Between the worm and the camshaft of a small battery toy we need an intermediate gear. It turns at about 230 rpm on a fixed steel pin, 2 mm across.

Take x along the pin, with zero in line with the worm's axis.

- Worm: acetal, single start, module 0.6, pitch diameter 6, outside diameter 7.2. Its axis passes 10.8 from the pin, square to it.
- Camshaft gear: acetal, 37 teeth, module 0.6, 20°, profile shift −0.35, thinned for backlash, face from x 4.7 to 7.7, centres 14.1 apart. When its clutch slips, it slides 0.6 toward −x.
- The two lugs that hold the pin have inner faces at x ±9.9.

The camshaft normally takes up to 33 mN m, and 120 at worst, before the clutch slips. Grease is applied once. 50,000 a year.

The centre distances fix the teeth: (2 × 10.8 − 6) / 0.6 = 26 for the wheel and 2 × 14.1 / 0.6 − 37 = 10 for the pinion. Both are moulded in one piece, so nothing has to be keyed. PA6 runs against two acetal partners, since unlike plastics wear each other less.

Ten teeth would be undercut, so the pinion is shifted by +0.35, matching the gear. At 120 mN m its tooth carries 120 / 11.1 = 11 N. Over 3 mm of face, with a form factor of 0.3, that is about 20 MPa. The pinion runs from x 1.5 to 8.2, so the gear stays in mesh as it slides.

The wheel's teeth are straight, so they draw without unscrewing. Against the worm's lead they touch almost at a point, which the small load allows.

Hubs extend the piece to 19.2 mm between the lugs. The bore is 2.12 for the 6.5 mm at the pinion's end, then opens out for its core. The gate sits in a pocket 0.6 deep in the other hub's end.

CAD program (CadQuery, mm):

```python
"""Idler gear. Worm wheel and pinion in one. The pinion's teeth are full; the cam gear's give the backlash."""

import math
import cadquery as cq


def sin(a):
    return math.sin(math.radians(a))


def cos(a):
    return math.cos(math.radians(a))


def tan(a):
    return math.tan(math.radians(a))


LEAD_IN = 0.3
GATE_POCKET = (2, 0.6)  # wide and deep: room for a gate's vestige in a face that bears
PIN_SLIP = 2.12
MODULE = 0.6
PRESSURE = 20
THINNING = 0.12
WORM_PITCH_D = 6
WHEEL_TEETH = 26
PINION_TEETH = 10
GEAR_TEETH = 37
SHIFT = 0.35
FACE = 3
IDLER_Y = -(WORM_PITCH_D + MODULE * WHEEL_TEETH) / 2
SPUR_CENTRES = MODULE * (PINION_TEETH + GEAR_TEETH) / 2
MESH_ANGLE = math.degrees(math.asin(IDLER_Y / SPUR_CENTRES))
GEAR_X = 4.7
JOURNAL = 7
END_PLAY = 0.2
LUG_X = 10.8
LUG = 2
IDLER_END, IDLER_BEARING = LUG_X - LUG / 2 - END_PLAY, 6.5


def peg(start, end, d, d_end=None):
    """A round pin or cone between two points of the x axis."""
    if d_end is None:
        d_end = d
    profile = [(start, 0), (start, d / 2), (end, d_end / 2), (end, 0)]
    return cq.Workplane("XY").polyline(profile).close().revolve(360, (0, 0, 0), (1, 0, 0))


def lead_in(mouth, inward, d):
    """The chamfer at the mouth of a bore."""
    return peg(mouth, mouth + inward * (LEAD_IN + 0.1), d + 2 * LEAD_IN, d - 0.2)


def gate_pocket(x):
    """A shallow slot in the end of a hub that starts at x, on the side below its axis."""
    width, depth = GATE_POCKET
    return cq.Workplane("XY").box(depth, width, JOURNAL, centered=(False, True, False)).translate((x, 0, -JOURNAL))


def gear_outline(x, teeth, first, thinning, shift=0, addendum=1, dedendum=1.25):
    """Involute teeth, drawn across the axis at x; the first points at the angle first."""
    pitch = MODULE * teeth / 2
    base, tip, root = pitch * cos(PRESSURE), pitch + MODULE * (addendum + shift), pitch - MODULE * (dedendum - shift)

    def involute(r):
        return math.sqrt((r / base) ** 2 - 1) - math.acos(base / r)

    def half(r):
        thickness = MODULE * (math.pi / 2 + 2 * shift * tan(PRESSURE)) - thinning
        return math.degrees(thickness / (2 * pitch) + involute(pitch) - involute(max(r, base)))

    def polar(r, a):
        return (r * cos(a), r * sin(a))

    radii = [root + (tip - root) * k / 6 for k in range(7)]
    step = 360 / teeth
    outline = cq.Workplane("YZ", origin=(x, 0, 0)).moveTo(*polar(root, first - half(root)))
    for k in range(teeth):
        a = first + 360 * k / teeth
        outline = (
            outline
            .spline([polar(r, a - half(r)) for r in radii[1:]], includeCurrent=True)
            .threePointArc(polar(tip, a), polar(tip, a + half(tip)))
            .spline([polar(r, a + half(r)) for r in radii[-2::-1]], includeCurrent=True)
            .threePointArc(polar(root, a + step / 2), polar(root, a + step - half(root)))
        )
    return outline.close()


def idler_relief():
    """The bore is straight under the pinion, and opens out from there."""
    relief = peg(IDLER_END - IDLER_BEARING, -IDLER_END, PIN_SLIP, PIN_SLIP + 0.22)
    return relief.union(lead_in(-IDLER_END, 1, PIN_SLIP + 0.2))


wheel = gear_outline(-FACE / 2, WHEEL_TEETH, 180 / WHEEL_TEETH, THINNING).extrude(FACE)
pinion = gear_outline(FACE / 2, PINION_TEETH, 90 + MESH_ANGLE, 0, SHIFT, dedendum=1.5).extrude(GEAR_X + FACE / 2 + 0.5)

result = (
    wheel
    .union(pinion)
    .union(peg(0, -IDLER_END, 5, 4.7))
    .union(peg(GEAR_X + FACE, IDLER_END, 4.3, 4.2))
    .cut(peg(IDLER_END - IDLER_BEARING, IDLER_END, PIN_SLIP))
    .cut(idler_relief())
    .cut(gate_pocket(-IDLER_END))
)
```
